Please design floor and sides of the box that houses a cart's controls. Back, roof and front frame are separate plates, joined to it watertight.

Datum: x from the bay's middle, y outwards from the girder's face, z up from the hall floor, with the cart empty; laden, it sinks 21 mm.
- The back plate is 2 thick and lies on the girder. The front frame's rear face is at y 397.4.
- Skirt posts stand at x −410 and +406. A beam lies at z 368; the roof, 2 thick, goes under it. Keep everything above z 125.
- The controls sit on a plate, 720 x 300, on four 12 mm pillars with M5 threads, at x ±340, y 75 and 335. With cables they weigh about 10 kg.
- Two drain plugs with 16 mm thread let condensation out; the cart may stand on slopes of up to 3°.

One a cart, 30 a year.

Water collects in the lower corners, so I want few seams there. One sheet folded to a U makes floor and both sides, and leaves welding only at its open edges. Ten kilograms on four points near the sides ask little: 2 mm S235, laser-cut, is stiff enough and can be seam-welded.

The U is 808 wide, 2 mm clear of the nearer post, and 395.4 deep, from back plate to front frame. Its floor lies at z 135 and its sides are 228 high, so the roof ends 3 mm under the beam.

The drain holes, 16.4 mm, sit towards two opposite corners, at (−382, 320) and (382, 80), so each of the four sides has one near it. On a slope towards either of the other corners, some water stays there until the cart moves on. Four 5.5 mm holes take the pillars' screws from below. After welding, the whole box is powder-coated.

CAD program (build123d, mm):

```python
"""Control box. Floor and sides. Back, roof and front frame are seam-welded to it; the origin is under the middle of its back edge, at y 2 and z 135 of the brief, and Y runs inwards, towards the girder."""

from build123d import *

CLEAR = {3: 3.4, 4: 4.5, 5: 5.5, 6: 6.6, 8: 9, 10: 11, 12: 13.5, 16: 17.5, 20: 22}
WIDTH = 2000
GIRDER_W = 100
GIRDER_Y = 530
SKIRT_IN = 13
SKIRT_Y = WIDTH / 2 - SKIRT_IN
BOX_T = 2
BOX_W = 808
BOX_LOW = 135
BOX_TOP = 365
RIM_T = 4
GASKET_GAP = 5.6
BOX_BACK = -GIRDER_Y - GIRDER_W / 2
BOX_FRONT = GASKET_GAP + RIM_T - SKIRT_Y
BOX_D = BOX_BACK - BOX_T - BOX_FRONT
DRAIN_D = 16
DRAIN_AT = [(-382, -900), (382, -660)]
MOUNT_Y = -785
MOUNT_SCREW = (340, 130)
UP = (0, 0, 1)
EAST = (1, 0, 0)
SOUTH = (0, -1, 0)


def corners(x, y, about=(0, 0)):
    return [(about[0] + a * x, about[1] + b * y) for a in (-1, 1) for b in (-1, 1)]


def channel(width, depth, t, across, legs):
    """Section of a sheet folded to a U, inside radius t; the outer face of its web passes through the origin."""
    with BuildSketch(Plane(origin=(0, 0, 0), x_dir=across, z_dir=Vector(across).cross(Vector(legs)))) as section:
        with Locations((0, depth)):
            RectangleRounded(width, 2 * depth, 2 * t)
            RectangleRounded(width - 2 * t, 2 * depth - 2 * t, t, mode=Mode.SUBTRACT)
        with Locations((0, depth / 2)):
            Rectangle(2 * width, depth, mode=Mode.INTERSECT)
    return section.sketch


def holes(d, places, depth=None):
    with Locations(*places):
        Hole(d / 2, depth)


with BuildPart() as part:
    extrude(channel(BOX_W, BOX_TOP - BOX_T - BOX_LOW, BOX_T, EAST, UP), BOX_D, dir=SOUTH)
    holes(CLEAR[5], corners(*MOUNT_SCREW, (0, MOUNT_Y - BOX_BACK + BOX_T)))
    holes(DRAIN_D + 0.4, [(x, y - BOX_BACK + BOX_T) for x, y in DRAIN_AT])

result = part.part
```
